This link joins the shoulder of a 50 kg welding arm to its elbow, 870 mm along x; y runs across, and 1,000 are needed a year. At the shoulder it seats on a reducer at y = −153 (spigot 250; three groups of six M10 on radius 112 and two M16 on radius 86; 8 mm dowels on radius 102 at 120° and 240°), at the elbow on one at y = −168 (spigot 184; three groups of six M10 on radii 51 to 82; 8 mm dowels on radius 85 at ±53°). It bears 2,980 N·m at the shoulder, 7,500 at peak, while wrist motors and their plate sweep past it 140 to 300 mm from the elbow axis, out to y = −157, and to −160 beyond 197 mm; stop pads meet it at x = 198, y = −60, and a 34 mm buffer on radius 183 about the elbow, from y = −155 to −169.5. On its outer side it carries two harness plates, each on two M6 (x = 272, z = ±45, y = −258 and x = 536, z = ±40, y = −266), and an M10×1 grease plug for each reducer.

The motors leave room only on the outer side, so the beam is cranked: its inner face runs from y = −86 near the shoulder to −172 near the elbow. That leaves about 95 mm of depth, and I choose ductile iron for its stiffness.

The beam is a closed box with 9 mm walls, sand-cast round one core. At x = 400 it is 174 mm wide with a section modulus of about 180 cm³, so the full 2,980 N·m gives only 17 MPa, and even the 7,500 peak only 42. The two core holes, about 73 mm wide, sit on the neutral line of the inner face.

Both reducer seats are bored in one set-up, which keeps the axes parallel. The seats do the centring. The dowels only set the angle, so each lies in a slot 8.03 mm wide that points at its axis, under a 7.5 mm sight hole. A block at the shoulder, and a lug and a boss near the elbow, meet the stops. The lug stands out to y = −157, but the motors' plate never turns as far as the lug; only a motor passes it, no further out than −155. Small stubs on the hubs remain from the clamping lugs.

The part in CadQuery (millimetres):

```python
"""Lower arm."""

import math
import cadquery as cq

PITCH = {4: 0.7, 5: 0.8, 6: 1}
CLEAR = {10: 11, 16: 17.5}
SINK = {10: 18, 16: 26}
WASHER = 1.6  # ISO 7089, M6


def polar(radius, angle, centre=(0, 0)):
    return centre[0] + radius * math.cos(math.radians(angle)), centre[1] + radius * math.sin(math.radians(angle))


def ring(diameter, count, start=0, centre=(0, 0)):
    return [polar(diameter / 2, start + 360 * k / count, centre) for k in range(count)]


def slot_ends(spot, aim=(0, 0)):
    """Of a dowel's slot that points at another spot."""
    return ring(2 * SLOT_PLAY, 2, math.degrees(math.atan2(aim[1] - spot[1], aim[0] - spot[0])), spot)


def clusters(start, *rows):
    """Three like groups of holes, one on each post of a reducer's carrier; a row is (radius, angles)."""
    return [polar(radius, start + 120 * k + a) for k in range(3) for radius, angles in rows for a in angles]


def grid(us, vs):
    return [(u, v) for u in us for v in vs]


def shifted(spots, by):
    return [(u + by[0], v + by[1], *rest) for u, v, *rest in spots]


def rotated(spots, angle):
    c, s = polar(1, angle)
    return [(u * c - v * s, u * s + v * c, *rest) for u, v, *rest in spots]


LOWER_ARM = 870
ARM_END = (LOWER_ARM, 0)
CENTRE = [(0, 0)]
STOCK, DRAFT, LEAD_IN = 3, 1.5, 0.5  # on machined faces of castings; degrees; chamfer
SLIP = 0.015
SLOT_PLAY = 1  # of a dowel along its slot, each way
L_CASE_FACE = -40
L_CARRIER_FACE = -153
U_CARRIER_FACE = -168
L_FLOOR, L_RIM, U_FLOOR = -187, -234, -205  # the arm's faces round the screws
L_DOG = (172, 224, -62, 0)
# joint face, spots, size, grip, depth of the counterbore
L_ARM_BOLTS = (L_CARRIER_FACE, clusters(0, (112, (-30, -18, -6, 6, 18, 30))), 10, 22, 52)
L_BIG_BOLTS = (L_CARRIER_FACE, clusters(0, (86, (-9.5, 9.5))), 16, 17, 17)
U_ARM_BOLTS = (U_CARRIER_FACE, shifted(clusters(60, (51, (0,)), (71, (-16, 0, 16)), (82, (-28, 28))), ARM_END), 10, 25, 13)
L_DOWELS, U_DOWELS = [polar(102, a) for a in (120, 240)], [polar(85, a) for a in (-53, 53)]
L_PLUG, U_PLUG = (-57, 0), (LOWER_ARM + 77, 0)
ARM_PARTING, ARM_WALL, CORE_HOLES = 186, 9, grid((290, 590), (0,))
ARM_HUBS = (152, 118)  # their radii at the parting
CLAMP_LUGS = [(centre, radius, side * angle) for centre, radius, angle in zip((*CENTRE, ARM_END), ARM_HUBS, (135, 60)) for side in (-1, 1)]
LUG_HALF, LUG_THICK, LUG_STUB = 18, 16, 0.5
ARM_ROWS = [(30, 137, 86, 228), (80, 125, 86, 236), (140, 108, 90, 244), (220, 94, 112, 250), (300, 89, 146, 255), (400, 87, 164, 259),
            (520, 87, 171, 262), (660, 88, 172, 264), (740, 93, 172, 260), (790, 102, 171, 242), (830, 106, 170, 216), (860, 104, 170, 200)]
SHOULDER_PAD, ELBOW_PAD = -258, -266
ARM_STEPS = [[(15, 144, 104, 219), (80, 130, 104, 222), (140, 112.5, 110, 226), (220, 96, 134, 228), (320, 83, 166, 222)],
             [(15, 148, 130, 202), (80, 135, 130, 204), (140, 117, 136, 207), (220, 97.5, 156, 208), (290, 83, 172, 204)]]
PLATE_BOLTS = [(SHOULDER_PAD, grid((272,), (-45, 45))), (ELBOW_PAD, grid((536,), (-40, 40)))]
PLATE_THREAD = math.ceil(14 - (3 + WASHER) + 1.5 * PITCH[6])
ARM_VENTS = [(at, grid((x,), (-14, 14))) for x, at in ((276, -254), (594, ELBOW_PAD - STOCK))]
RIM_BOSSES, ELBOW_BOSSES = [polar(133, a) for a in (90, 150, 210, 270)], [polar(107, a, ARM_END) for a in (-32, -88)]


def outline(workplane, corners):
    """A closed wire through corners (u, v) or (u, v, radius)."""
    bends = []
    for before, (u, v, *radius), after in zip([corners[-1], *corners], corners, [*corners[1:], corners[0]]):
        if any(radius):
            r, spot = radius[0], cq.Vector(u, v)
            a = (cq.Vector(before[0], before[1]) - spot).normalized()
            b = (cq.Vector(after[0], after[1]) - spot).normalized()
            half = a.getAngle(b) / 2
            arc = (spot + a * (r / math.tan(half)), spot + (a + b).normalized() * (r / math.sin(half) - r), spot + b * (r / math.tan(half)))
            bends.append([(p.x, p.y) for p in arc])
        else:
            bends.append([(u, v)])
    workplane = workplane.moveTo(*bends[0][-1])
    for bend in [*bends[1:], bends[0]]:
        workplane = workplane.lineTo(*bend[0])
        if len(bend) > 1:
            workplane = workplane.threePointArc(bend[1], bend[2])
    return workplane.close()


def oblong(u0, u1, v0, v1, radius=0):
    return [(u0, v0, radius), (u1, v0, radius), (u1, v1, radius), (u0, v1, radius)]


def pad(start, end, corners, draft=0, edge=0):
    """An outline (x, z) extruded along Y from one level to another; it narrows by the draft, and its far edge is rounded."""
    block = outline(cq.Workplane("XZ", origin=(0, start, 0)), corners).extrude(start - end, taper=draft)
    if edge:
        block = block.faces(">Y" if end > start else "<Y").edges().fillet(edge)
    return block


def turned(profile, centre=(0, 0)):
    """A profile of corners (radius, level) or (radius, level, fillet), revolved about a parallel to Y through the spot centre."""
    return outline(cq.Workplane("XY", origin=(centre[0], 0, centre[1])), profile).revolve(360, (0, 0, 0), (0, 1, 0))


def placed(piece, spots):
    return [piece.val().moved(cq.Location((x, 0, z))) for x, z in spots]


def boss(start, end, spots, d, edge=2, draft=2 * DRAFT):
    top = d / 2 - abs(end - start) * math.tan(math.radians(draft))
    one = turned([(0, start), (d / 2, start), (top, end, edge), (0, end)])
    return cq.Workplane("XY").newObject(placed(one, spots))


def bored(way, at, spots, wall):
    """The room that round holes take. Their mouths lie at the level `at` and look up (1) or down (-1); the wall is (radius, height)."""
    profile = [(0, wall[0][1]), *wall]
    if wall[-1][0]:
        profile.append((0, wall[-1][1]))
    return placed(turned([(r, at + way * h) for r, h in profile]), spots)


def seat(way, at, spots, d, depth):
    """A flat-bottomed recess."""
    return bored(way, at, spots, [(d / 2, 0), (d / 2, -depth)])


def fit(way, at, spots, d, depth):
    """A finished seat with a lead-in."""
    return bored(way, at, spots, [(d / 2 + LEAD_IN, 0), (d / 2, -LEAD_IN), (d / 2, -depth)])


def drill(way, at, spots, d, depth, past=0.5):
    """A through hole."""
    r, end = d / 2, depth + past
    return bored(way, at, spots, [(r, 0), (r, -end), (0, -end - r * math.tan(math.radians(20)))])


def tap(way, at, spots, d, depth, deep=0, pitch=0):
    """Drilled `deep` if blind, else through."""
    pitch = pitch or PITCH[d]
    if not deep:
        return drill(way, at, spots, d, depth, 2 * pitch)
    r, core = d / 2, (d - pitch) / 2
    return bored(way, at, spots, [(r, 0), (r, -depth), (core, -depth), (core, -deep), (0, -deep - core * math.tan(math.radians(20)))])


def slot(start, end, spots, d):
    """A recess between two spots, from one level to another."""
    (x0, z0), (x1, z1) = spots
    return [cq.Workplane("XZ", origin=((x0 + x1) / 2, start, (z0 + z1) / 2))
            .slot2D(math.hypot(x1 - x0, z1 - z0) + d, d, math.degrees(math.atan2(z1 - z0, x1 - x0)))
            .extrude(start - end).val()]


def bolt_holes(face, spots, m, grip, sink):
    """For cap screws across the joint at the level `face`. Their heads look down, `grip` below it, in counterbores `sink` deep."""
    return seat(-1, face - grip - sink, spots, SINK[m], sink) + drill(-1, face - grip, spots, CLEAR[m], grip)


def section(x, half, low, high, mid, power):
    """A full oval across X: half wide at the depth mid, from low to high. Both halves lean in from mid by the draft."""
    edges = []
    for rise in (high - mid, low - mid):
        lean, fine = abs(rise) * math.tan(math.radians(DRAFT)), []
        for k in range(401):
            c, s = polar(1, k * 180 / 400)
            up = abs(s) ** (2 / power) if 0 < k < 400 else 0
            fine.append(cq.Vector(x, -(mid + rise * up), (half - lean * up) * math.copysign(abs(c) ** (2 / power), c)))
        run = [0]
        for a, b in zip(fine, fine[1:]):
            run.append(run[-1] + (b - a).Length)
        points = [fine[0]]
        for k in range(1, 16):
            s = run[-1] * k / 16
            i = sum(length <= s for length in run) - 1
            points.append(fine[i] + (fine[i + 1] - fine[i]) * ((s - run[i]) / (run[i + 1] - run[i])))
        points.append(fine[-1])
        ways = [cq.Vector(0, -way * rise, -lean).normalized() * (run[-1] / 16) for way in (1, -1)]
        edges.append(cq.Edge.makeSpline(points, tangents=ways, parameters=[float(k) for k in range(17)], scale=False))
    return cq.Wire.assembleEdges(edges)


def evenly(rows, count=24):
    """Rows at even steps, on curves that pass through the given ones and never overshoot them."""
    steps = [b[0] - a[0] for a, b in zip(rows, rows[1:])]
    rates = [[(v - u) / h for u, v in zip(a, b)] for a, b, h in zip(rows, rows[1:], steps)]
    slopes = [rates[0], *([2 * p * q / (p + q) if p * q > 0 else 0 for p, q in zip(a, b)] for a, b in zip(rates, rates[1:])), rates[-1]]
    out = []
    for i in range(count):
        s, k = i * sum(steps) / (count - 1), 0
        while k < len(steps) - 1 and s > steps[k]:
            s, k = s - steps[k], k + 1
        t, h = s / steps[k], steps[k]
        out.append([(1 + 2 * t) * (1 - t) ** 2 * a + t * (1 - t) ** 2 * h * p + t * t * (3 - 2 * t) * b + t * t * (t - 1) * h * q
                    for a, b, p, q in zip(rows[k], rows[k + 1], slopes[k], slopes[k + 1])])
    return out


def arm_loft(rows, wall=0):
    wires = [section(x, half - wall, inner + wall, outer - wall, ARM_PARTING + wall, 7) for x, half, inner, outer in rows]
    return cq.Workplane(obj=cq.Solid.makeLoft(wires))


def arm_body():
    part = -ARM_PARTING
    arm = arm_loft(evenly(ARM_ROWS))
    for rows in ARM_STEPS:
        arm = arm.union(arm_loft(evenly(rows, 10)))
    arm = (
        arm.cut(pad(-280, U_FLOOR + 0.5, oblong(764, 1000, -84, 84, 66), 9))
        .union(turned([(0, -80), (149, -80, 3), (ARM_HUBS[0], part), (148, L_RIM + 2, 6), (0, L_RIM + 2)]))
        .union(turned([(0, -114), (116, -114, 3), (ARM_HUBS[1], part), (102, U_FLOOR, 10), (0, U_FLOOR)], ARM_END))
        .cut(turned([(0, L_FLOOR), (126, L_FLOOR, 8), (144, -270), (0, -270)]))
        .cut(turned([(0, -70), (141, -70), (138, L_CARRIER_FACE + 5, 3), (123, L_CARRIER_FACE + 5), (120, L_CARRIER_FACE + 2),
                     (48, L_CARRIER_FACE + 2), (45, -170, 5), (0, -170)]))
        .cut(turned([(0, -110), (106, -110), (104, U_CARRIER_FACE + 5, 2), (90, U_CARRIER_FACE + 5), (87, U_CARRIER_FACE + 2),
                     (39, U_CARRIER_FACE + 2), (37, -183, 5), (0, -183)], ARM_END))
        .union(boss(L_FLOOR + 2, L_RIM, RIM_BOSSES, 36, 3, 8))
        .union(boss(part + 1, U_FLOOR + 5, ELBOW_BOSSES, 21))
    )
    for face, spots in PLATE_BOLTS:
        arm = arm.union(boss(face + 20, face - STOCK, spots, 24))
    for lug, inner, outer in (([(712, -80), (722, -126, 4), (768, -126, 4), (790, -90)], -157, -204),  # meets the elbow's buffer
                              ([(655, 80), (675, 118, 5), (725, 118, 5), (745, 85)], -175, -215),
                              ([(170, 90), (180, 132, 5), (222, 132, 5), (250, 80)], -140, -196)):
        arm = arm.union(pad(part, inner, lug, DRAFT, 2).union(pad(part, outer, lug, DRAFT, 2)))
    arm = arm.union(boss(ELBOW_PAD + 6, ARM_VENTS[1][0], ARM_VENTS[1][1], 18))
    arm = arm.union(pad(part, part - 26, oblong(-152.5, -140, -20, 20, 2), 1))  # where the gate is cut off
    arm = arm.union(boss(-178, -159, [(690, 26)], 28))  # meets the buffer at the other end of travel
    return arm.union(pad(-135, L_CASE_FACE, oblong(L_DOG[0] - 1, L_DOG[1] + 1, L_DOG[2] - 1, L_DOG[3] + 1, 6), 1, 2))


def arm_room():
    room = arm_loft([row for row in evenly(ARM_ROWS) if 135 <= row[0] <= 755], ARM_WALL)
    room = room.cut(turned([(0, -70), (152, -70), (158, -270), (0, -270)]))
    room = room.cut(pad(-80, -135, oblong(120, L_DOG[1] + 6, L_DOG[2] - 6, L_DOG[3] + 6, 12), 3, 6))  # ties the stop block to the hub
    for spot in CORE_HOLES:
        room = room.union(turned([(0, -205), (38, -205), (35, -100), (0, -100)], spot))
    for face, spots in PLATE_BOLTS:
        for spot in spots:
            room = room.cut(turned([(0, face), (14, face), (11, face + 20, 4), (0, face + 20)], spot))
    return room


def arm_cuts():
    cuts = [
        *fit(1, L_CARRIER_FACE + 5, CENTRE, 250, 5), *fit(1, U_CARRIER_FACE + 5, [ARM_END], 184, 5),
        *bolt_holes(*L_ARM_BOLTS), *bolt_holes(*L_BIG_BOLTS), *bolt_holes(*U_ARM_BOLTS),
        *drill(1, L_CARRIER_FACE, L_DOWELS, 7.5, 34), *drill(1, U_CARRIER_FACE, shifted(U_DOWELS, ARM_END), 7.5, 37),
        *seat(-1, L_FLOOR, [L_PLUG], 24, 3), *seat(-1, U_FLOOR, [U_PLUG], 24, 5),
        *tap(-1, L_FLOOR + 3, [L_PLUG], 10, 31, pitch=1), *tap(-1, U_FLOOR + 5, [U_PLUG], 10, 32, pitch=1),
        *tap(-1, L_RIM, RIM_BOSSES, 6, 12, 15), *tap(-1, U_FLOOR + 2, ELBOW_BOSSES, 6, 15, 18),
    ]
    for at, spots in ARM_VENTS:
        cuts += drill(-1, at, spots, 6.6, 16)
    for face, spots, hub in ((L_CARRIER_FACE, L_DOWELS, (0, 0)), (U_CARRIER_FACE, U_DOWELS, ARM_END)):
        for spot in spots:
            cuts += slot(face, face - 11, shifted(slot_ends(spot), hub), 8 + 2 * SLIP)
    # leads the grease to the middle of the reducer
    for face, start, plug in ((L_CARRIER_FACE, (-40, 0), L_PLUG), (U_CARRIER_FACE, (LOWER_ARM + 32, 0), U_PLUG)):
        cuts += slot(face - 3, face + 1, [start, plug], 11)
    # for the zeroing gauges
    cuts += tap(1, L_CASE_FACE, [(186, -44), (186, -20), (208, -32)], 5, 8, 11)
    cuts += tap(1, -171.5, grid((668, 692), (-36, -16)), 5, 11)
    cuts += tap(1, -175, [(700, 98), (714, 98), (707, 109)], 4, 7, 10)
    for face, spots in PLATE_BOLTS:
        cuts += bored(-1, face, spots, [(14, STOCK + 1), (14, 0)])
        cuts += tap(-1, face, spots, 6, PLATE_THREAD, PLATE_THREAD + math.ceil(2 * PITCH[6]))
    return cuts


blank = arm_body()
for centre, radius, angle in CLAMP_LUGS:
    lug = shifted(rotated(oblong(radius - 8, radius + LUG_STUB, -LUG_HALF, LUG_HALF), angle), centre)
    blank = blank.union(pad(-ARM_PARTING, LUG_THICK - ARM_PARTING, lug))
blank = blank.cut(arm_room())

result = cq.Workplane(obj=blank.val().cut(*arm_cuts()).clean())
```
